- The only control on a floor robot: a thumb presses it to start and stop.
- Datum: the housing's top face, on the button's axis; z up.
- Housing wall 1.8 thick with a Ø15 hole, which opens to Ø16.2 at the underside.
- Below it a latching push switch has a stem of 3 × 2, whose top is at z −0.7 when released. Stroke 2 downward; the switch has its own spring. The switch body's top is at z −6.
- The button must not come out through the hole or rattle off the stem.
- Thumb force up to 50 N.
- 200,000 a year, indoors.

The switch brings its own spring and latch, so the button only has to pass the thumb's force on and stay in place.

Its crown is 1.5 mm thick and rests directly on the stem, so 50 N goes straight down: 50 / 6 mm² = 8 MPa. It stands 0.8 mm proud of the housing, easy to find by touch.

Under the crown a small block, 2.8 mm deep, grips the stem with a socket 0.04 mm undersize. At full stroke the block still clears the switch body by 0.5 mm.

The button is 14 mm across, which leaves 0.5 mm round it in the hole. A flange of Ø16.8 below the housing is wider than the hole's mouth, so the button can't be pulled out. It has 0.3 mm of free height, so it doesn't preload the switch.

ABS takes a clean surface for a visible part. It is injection moulded, parted and gated under the flange, where the housing hides the mark.

The part in CadQuery (millimetres):

```python
"""Button. Here z counts up from the floor: the housing's top face, z 0 in the brief, lies at TOP."""

import cadquery as cq

WALL = 1.8
DRAFT = 1
TOP = 62
CEILING = TOP - WALL
PRESS = 0.04
BUTTON_D = 14
PLUNGER_TOP = 61.3
BUTTON_FLANGE_R = 8.4
BUTTON_Z = CEILING - 1.5

r = BUTTON_D / 2
button = (
    cq.Workplane("XZ")
    .polyline([
        (0, PLUNGER_TOP),
        (r - 1.3, PLUNGER_TOP),
        (r - 1.2, BUTTON_Z),
        (BUTTON_FLANGE_R, BUTTON_Z),
        (BUTTON_FLANGE_R, BUTTON_Z + 1.2),
        (r, BUTTON_Z + 1.2),
        (r - 0.1, PLUNGER_TOP + 1.5),
        (0, PLUNGER_TOP + 1.5),
    ])
    .close()
    .revolve(360, (0, 0, 0), (0, 1, 0))
    .faces(">Z")
    .edges()
    .fillet(0.8)
)

plunger = (
    cq.Workplane("XY", origin=(0, 0, PLUNGER_TOP))
    .placeSketch(cq.Sketch().rect(5.2, 4.2).vertices().fillet(0.6))
    .extrude(-2.8, taper=DRAFT)
)
socket = (
    cq.Workplane("XY", origin=(0, 0, PLUNGER_TOP))
    .rect(3 - PRESS, 2 - PRESS)
    .extrude(-2.8)
)

result = button.union(plunger.cut(socket))
```
